An 18 g battery hangs beneath a small quadcopter and is changed by hand. Its lid closes the ABS battery case for good and holds the pack to the hull, also in 1.5 m falls. 60,000 a year, no mould slides.

Datum: craft's centre at ground level, nose -y, mm.

- Case: rim 0.9 wide at z 13.6, y -18 to 33.4, half-width 15.4 at y 0. The plug, 6.4 wide, breaks the rim in the middle of the front and is flush with its top.
- Hull's roof above it: z 14.8 to 15.7. Four openings at x ±6.8, each 3.6 wide and 6.1 long, starting at y -12.1 and 20.9. At the roof's underside they are flared by 0.45 at the sides and rear.
- Catch opening: 4.6 wide, y 44.7 to 47.1.
- Motion: up into the openings, then 4.6 forward to connect the plug. Vertical play 0.1 at most.
- Release: one finger, about 3 N, pushing forward behind the pack. A stop on the case, at y 46.7, limits that movement.

To weld to the case, the lid must be ABS too. It is a 1 mm plate with a sharp ridge, 0.3 mm high, over the middle of the rim, where the ultrasonic weld starts. Lips inside the rim locate it sideways and, with their ends, toward the nose and the tail. They run on to y 32.4, 0.1 mm from the case's rear wall. If they ended at y 22, the lid could slip about 0.6 mm back, and 0.45 mm already takes the ridge off the rim at front and rear.

Four hooks, 3.2 mm wide, rise through the hull's openings, and their toes slide about 4 mm over solid roof. Bevelled tops help them find the openings. Small pads on the lid touch the roof from below, so hooks and pads leave 0.1 mm of vertical play. A window under each hook lets steel form its underside without a slide.

A tongue 8 mm wide runs back to a square barb that overlaps the roof by 0.8 mm and keeps the pack forward. A tab hangs from its end. Pushing the tab forward, 5 mm below the tongue, bends the tongue down. Over its 13.6 mm length, 0.8 mm of movement takes about 3 N. The tab's front is at y 48, so it meets the case's stop after 1.3 mm.

The part in CadQuery (millimetres):

```python
"""Battery lid. Four hooks hang the pack under the hull. The tongue's square barb keeps it forward; 3 N on the tab, toward the pack, draws the barb down."""

import math
import cadquery as cq

WALL, DRAFT, PLAY = 0.9, 1, 0.2
LEAN = math.tan(math.radians(DRAFT))
ACROSS = (-25, 25)  # wider than the body
DECK_Z = 29
HULL_HALF, END_HALF = 15.7, 8.8
NOSE_Y, NOSE_CORNER_Y, TAIL_Y, TAIL_CORNER_Y = -61.7, -58.5, 51, 48
BELLY_Z = 2.5
CREASE_Z = 12.5
TUCK = 1.7
PACK_FRONT, RIM_Z, PACK_TOP = -18, 13.6, 14.6
BAY_Z = PACK_TOP + PLAY
PACK_REAR, PACK_TRAVEL, PACK_PLAY = 33.4, 4.6, 0.05
DIRECTOR_W, DIRECTOR_H = 0.4, 0.3  # the ridge at which the lid's weld starts; it is drawn as moulded, and melts into the case's rim
HOOKS, HOOK_W, HOOK_T, HOOK_LEAD = [(side * 6.8, y) for side in (-1, 1) for y in (-12, 21)], 3.2, 1.2, 0.8
LID_PADS = [(side * 10.4, y) for side in (-1, 1) for y in (-14.5, 29.5)]  # they take up the play under the bay's roof
LATCH_Y, LATCH_L, LATCH_W, LATCH_H, TONGUE_W, TAB_Z = 47, 2.2, 4, 1, 8, 8.5
TAB_Y = (LATCH_Y + 1, LATCH_Y + 2.1)
HOUSING = (6.4, 3.8, 1.1)
PLUG_Z = RIM_Z - HOUSING[1] / 2


def block(x, y, z, taper=0, hanging=False):
    """A block between limits, drafted from its foot, or from its top if it hangs."""
    return (
        cq.Workplane("XY", origin=(sum(x) / 2, sum(y) / 2, z[hanging]))
        .rect(abs(x[1] - x[0]), abs(y[1] - y[0]))
        .extrude(z[not hanging] - z[hanging], taper=taper)
    )


def about(middle, size):
    return middle - size / 2, middle + size / 2


def keyed(section, span, play=0.0, open_by=0.0):
    """The polarised section of the BT2.0 pair, along y. open_by makes it a notch that is open upward."""
    x, z, corner = section[0] / 2 + play, section[1] / 2 + play, section[2]
    half = [(x - corner, -z), (x, corner - z), (x + open_by * LEAN, z + open_by)]
    return (
        cq.Workplane("XZ", origin=(0, span[1], 0))
        .polyline(half + [(-u, v) for u, v in half[::-1]])
        .close()
        .extrude(span[1] - span[0])
    )


def hull_plan(inset):
    """Two arcs a side, and a V at the nose and at the tail."""
    waist = cq.Vector(HULL_HALF - inset, 0)
    nose = cq.Vector(END_HALF - 0.85 * inset, NOSE_CORNER_Y + 0.75 * inset)
    tail = cq.Vector(END_HALF - 0.85 * inset, TAIL_CORNER_Y - 0.75 * inset)
    half = [
        cq.Edge.makeTangentArc(waist, cq.Vector(0, 1), tail),
        cq.Edge.makeLine(tail, cq.Vector(0, TAIL_Y - 1.07 * inset)),
        cq.Edge.makeTangentArc(waist, cq.Vector(0, -1), nose),
        cq.Edge.makeLine(nose, cq.Vector(0, NOSE_Y + 1.07 * inset)),
    ]
    outline = cq.Wire.assembleEdges(half + [edge.mirror("YZ") for edge in half])
    return cq.Sketch().face(outline).vertices().filter(lambda v: abs(v.Y) > 1).fillet(0.8).reset()


def skin():
    """The body's sides: drafted above the crease, tucked in below it."""
    levels = [(BELLY_Z - 1, TUCK), (CREASE_Z, (DECK_Z - CREASE_Z) * LEAN), (DECK_Z + 8, -8 * LEAN)]
    plans = [hull_plan(lean).moved(cq.Location((0, 0, z))) for z, lean in levels]
    return cq.Workplane("XY").placeSketch(*plans).loft(ruled=True)


def plug_notch(play):
    """The plug's seat in the front of the case, which takes it one way up only."""
    return keyed(HOUSING, (PACK_FRONT - 1, PACK_FRONT + WALL + 0.5), play, 1).translate((0, 0, PLUG_Z))


def hook():
    """One of the pack's hooks, about the foot of its front face. Its top is bevelled all round, so that it finds its opening from 1.4 aside."""
    toe, under = PACK_TRAVEL - 0.3, BAY_Z + WALL + PACK_PLAY
    top, eaves = under + HOOK_T, under + HOOK_T - HOOK_LEAD
    gable = [(HOOK_W / 2, PACK_TOP), (HOOK_W / 2, eaves), (HOOK_W / 2 - HOOK_LEAD, top)]
    profile = [(0, PACK_TOP), (HOOK_T + 0.2, PACK_TOP), (HOOK_T, eaves + 0.2), (HOOK_T - 0.6, top), (0.6 - toe, top), (-toe, eaves + 0.2),
               (-toe, under + 0.3), (1 - toe, under), (0, under)]
    front = cq.Workplane("XZ").polyline(gable + [(-x, z) for x, z in gable[::-1]]).close().extrude(PACK_TRAVEL, both=True)
    return cq.Workplane("YZ").polyline(profile).close().extrude(HOOK_W, both=True).intersect(front)


def pack_plan(inset):
    """The pack's outline, that far inside its rim."""
    return (
        hull_plan(inset + (DECK_Z - RIM_Z) * LEAN)
        .push([(0, (PACK_FRONT + PACK_REAR) / 2)])
        .rect(ACROSS[1] * 2, PACK_REAR - PACK_FRONT - 2 * inset, mode="i")
        .reset()
    )


def energy_director():
    """The sharp ridge under the lid's edge, over the middle of the case's rim."""
    outer, inner = [
        cq.Workplane("XY", origin=(0, 0, RIM_Z - DIRECTOR_H))
        .placeSketch(
            pack_plan(WALL / 2 + way * 0.02),
            pack_plan((WALL + way * DIRECTOR_W) / 2).moved(cq.Location((0, 0, DIRECTOR_H))),
        )
        .loft()
        for way in (-1, 1)
    ]
    return outer.cut(inner).cut(plug_notch(0.3))


body = skin().intersect(block(ACROSS, (PACK_FRONT, PACK_REAR), (RIM_Z, PACK_TOP), DRAFT, True))

tongue = block(about(0, TONGUE_W), (PACK_REAR - 1, TAB_Y[1]), (RIM_Z, PACK_TOP), DRAFT, True)
tab = (
    block(about(0, TONGUE_W - 0.1), (TAB_Y[0], TAB_Y[1] - 0.05), (TAB_Z, RIM_Z), DRAFT, True)
    .faces("<Z")
    .edges("|Y")
    .fillet(2)
)
latch = (
    cq.Workplane("YZ")
    .polyline([(LATCH_Y - LATCH_L, PACK_TOP), (LATCH_Y, PACK_TOP), (LATCH_Y, PACK_TOP + LATCH_H), (LATCH_Y - 0.6, PACK_TOP + LATCH_H)])
    .close()
    .extrude(LATCH_W / 2, both=True)
)
body = body.union(tongue).union(tab).union(latch)

pad_h = PLAY - PACK_PLAY
pad = cq.Workplane(obj=cq.Solid.makeCone(1 + pad_h, 1, pad_h))
for x, y in LID_PADS:
    body = body.union(pad.translate((x, y, PACK_TOP)))

for x, y in HOOKS:
    body = body.cut(block(about(x, HOOK_W + 0.4), (y - PACK_TRAVEL + 0.1, y), (RIM_Z - 1, PACK_TOP + 1)))
for x, y in HOOKS:
    body = body.union(hook().translate((x, y, 0)))

# they locate the lid in the case for the weld: their sides sideways, their ends forward and back
lip_plane = cq.Workplane("XY", origin=(0, 0, RIM_Z - 1))
lips = (
    lip_plane.placeSketch(pack_plan(WALL + 0.1))
    .extrude(1.1)
    .cut(lip_plane.placeSketch(hull_plan(2 * WALL + 0.4)).extrude(1.1))
)

result = body.union(lips).union(energy_director())
```
